- Joins the thin side wall of a robot's body to its belly plate, along one long side. The wall must come off downward for service.
- Wall: 2 mm aluminium 5052, straight for 630 mm between its corner bends. Datum: its inner face, its lower edge and the middle of its length.
- Belly plate: underside 15 mm above that edge. M5 threads in it, 10 mm inboard of the wall, at ±138 and ±257 mm along.
- Openings for the steering begin 31 mm inboard of the wall.
- A battery hatch, 184 mm along the wall and centred on its length, hangs just under the belly plate. Its edge is 23 mm inboard of the wall.
- Carries its share of wall, hood and fittings, under 10 kg in all, plus bumper knocks.
- Splashed from below by the wheels.
- 100 a year.

The gap under the belly fixes the height at 15 mm, and bar is sold in that size. So this is 20 × 15 mm 6061-T6, sawn to 600 mm, which stays 15 mm clear of each corner bend. No machining is needed beyond four 5.5 mm holes.

The 20 mm width puts the screws on the bar's middle line, 10 mm from the wall, and leaves 11 mm to the steering openings and 3 mm to the battery hatch. The M5 screws go straight up through the bar into the belly, so they come out from below before the wall drops away.

Stitch welds join bar and wall. A full seam would pull the 2 mm sheet out of line. Welding softens the T6 temper beside the seam, but with under 10 kg on all the bars that doesn't matter. The bar is powder coated together with the wall, after welding.

CAD program (build123d, mm):

```python
"""Side sill. x runs along the wall from the middle of its length, and z = 0 is the wall's lower edge.
y = 0 is the bar's middle line, 10 mm inboard of the wall's inner face."""

from functools import cache
from build123d import *

SILL_W = 20
SILL_H = 15
SIDE_SILL_L = 600
SIDE_SILL_SCREWS = (-257, -138, 138, 257)
RAIL_SPAN = 240
CLEAR = {2: 2.4, 3: 3.4, 4: 4.5, 5: 5.5, 6: 6.6}
UP = (0, 0, 1)
RIGHT = (0, 1, 0)
STANDING, HANGING = (Align.CENTER, Align.CENTER, Align.MIN), (Align.CENTER, Align.CENTER, Align.MAX)
CUT = Mode.SUBTRACT


def facing(point, way):
    return Plane(point, z_dir=way).location


def holes(points, way, d, depth):
    """Plain holes into the face that looks along way."""
    with Locations(*[facing(p, way) for p in points]):
        Cylinder(d / 2, depth, align=HANGING, mode=CUT)


def sill(length, screws, rail=False):
    with BuildPart() as bar:
        Box(length, SILL_W, SILL_H, align=STANDING)
        holes([(x, 0, SILL_H) for x in screws], UP, CLEAR[5], SILL_H)
        if rail:
            holes([(x, SILL_W / 2, SILL_H / 2) for x in (-RAIL_SPAN / 2, RAIL_SPAN / 2)], RIGHT, CLEAR[6], SILL_W)
    return bar.part


@cache
def make_side_sill():
    return sill(SIDE_SILL_L, SIDE_SILL_SCREWS)


result = make_side_sill()
```
